The mower's cutting height is set by hand with an upright screw, and it needs a knob. Full travel is almost 27 turns, so it should be easy on the fingers.

The screw ends in a plain 8 mm journal that stands 14 mm above a steel washer of 16 mm outside diameter. The knob turns with the journal and presses on that washer, under which a spring washer drags. The journal has a 3 mm cross hole 7 mm above the washer. A 3 x 16 mm spring pin is in stock.

The hand comes from above. Keep within 30 mm of the screw's axis, because a motor driver stands beside it. The screw lifts about 2 kg, so the torque is small. Dry outdoor use. One is needed.

One knob with a shaped grip is quickly printed in nylon powder, and PA12 is tough enough for the small torque.

The grip is 36 mm across and 11 mm high, with six hollows 3 mm deep and rounded edges, so that fingertips can spin it through 27 turns. It starts 16 mm above the washer. Below it there is only a 16 mm hub, which leaves the pin's hole open from the side for drilling and driving.

The hub matches the washer's diameter and the pin's length, so the pin ends flush. Its bore is 8.25 mm and 15 mm deep: the journal ends 1 mm short of the bottom, and the knob rests on the washer. About 3.9 mm of wall surrounds the journal. The cross hole is printed at 2.9 mm and drilled to 3 mm, since a printed hole isn't accurate enough for a spring pin.

The part in CadQuery (millimetres):

```python
"""Height knob."""

import cadquery as cq

JOURNAL_HOLE = 8.25
KNOB_D, KNOB_H, KNOB_GRIP, KNOB_HUB, KNOB_SEAT, KNOB_LOBES, CROSS_PIN = 36, 27, 11, 16, 14, 6, 3

grip = (
    cq.Workplane("XY", origin=(0, 0, KNOB_H - KNOB_GRIP))
    .circle(KNOB_D / 2)
    .extrude(KNOB_GRIP)
    .polarArray(KNOB_D / 2 + 3, 0, 360, KNOB_LOBES)
    .circle(6)
    .cutThruAll()
    .edges("|Z")
    .fillet(2)
    .faces(">Z")
    .edges()
    .chamfer(1)
)

knob = (
    grip.union(cq.Workplane("XY").circle(KNOB_HUB / 2).extrude(KNOB_H))
    .faces("<Z")
    .workplane(origin=(0, 0, 0))
    .hole(JOURNAL_HOLE, KNOB_SEAT + 1)
)
knob = knob.cut(
    cq.Workplane("YZ", origin=(0, 0, KNOB_SEAT / 2))
    .circle((CROSS_PIN - 0.1) / 2)  # printed small, and drilled to the pin's size
    .extrude(KNOB_HUB, both=True)
)

result = knob
```
